Background: a 750 W servo motor stands upright in a robot's base and drives the turning axis by belt. This part carries the motor and hangs from the roof. Take the motor shaft as origin, with x toward the driven pulley.

- Motor below: 80 mm square, 70 mm pilot standing 2.5 mm high, four holes on a 90 mm circle at 45°. Its M6 screws come up from the motor's side and reach 8 mm past the flange.
- Four posts above, 20 mm in diameter with M6 threads, at x = −44 and −8, y = ±46. Their screws enter from below.
- Walls stand at y = ±60 and x = −62. The whole group slides 2 mm each way along x.
- The belt pulls with up to 450 N toward +x.
- Yearly need: 150.

The motor's screws come from below, so the plate itself has to hold the threads. At 8 mm thick it takes the full 8 mm that the screws offer, 1.3 times their diameter, in 6061. The 70 mm pilot is bored right through, which locates the motor and leaves its shaft free to reach the belt.

The posts sit behind the shaft, clear of the driven pulley, so the outline is not symmetrical: 98 mm along x and 116 mm across. That leaves 2 mm to each side wall, and 6 mm to the rear wall, of which tensioning uses 2. The corners by the posts are rounded at 9 mm and still support the whole 20 mm post face.

The post holes are plain 6.6 mm clearance holes. The sliding happens at the roof, so slots here would only add a second joint that could slip. The plate is milled in two set-ups, as 150 a year justifies no tooling.

The model, in CadQuery:

```python
"""J1 motor plate."""

import cadquery as cq

THICKNESS = 8
CORNER_R = 9
PILOT_D = 70
BOLT_CIRCLE = 90
BOLT_D = 6
CLEAR = 6.6

# x points at the driven pulley
outline = [(-47, -49), (-5, -49), (33, -33), (33, 33), (-5, 49), (-47, 49)]

plate = cq.Workplane("XY").polyline(outline).close().offset2D(CORNER_R, "arc").extrude(THICKNESS)

# motor pilot
plate = plate.faces(">Z").workplane(origin=(0, 0, 0)).hole(PILOT_D)

# motor screws
plate = (
    plate.faces(">Z")
    .workplane(origin=(0, 0, 0))
    .polarArray(BOLT_CIRCLE / 2, 45, 360, 4)
    .hole(BOLT_D)
)

# post screws
plate = (
    plate.faces(">Z")
    .workplane(origin=(-26, 0, 0))
    .rarray(36, 92, 2, 2)
    .hole(CLEAR)
)

result = plate
```
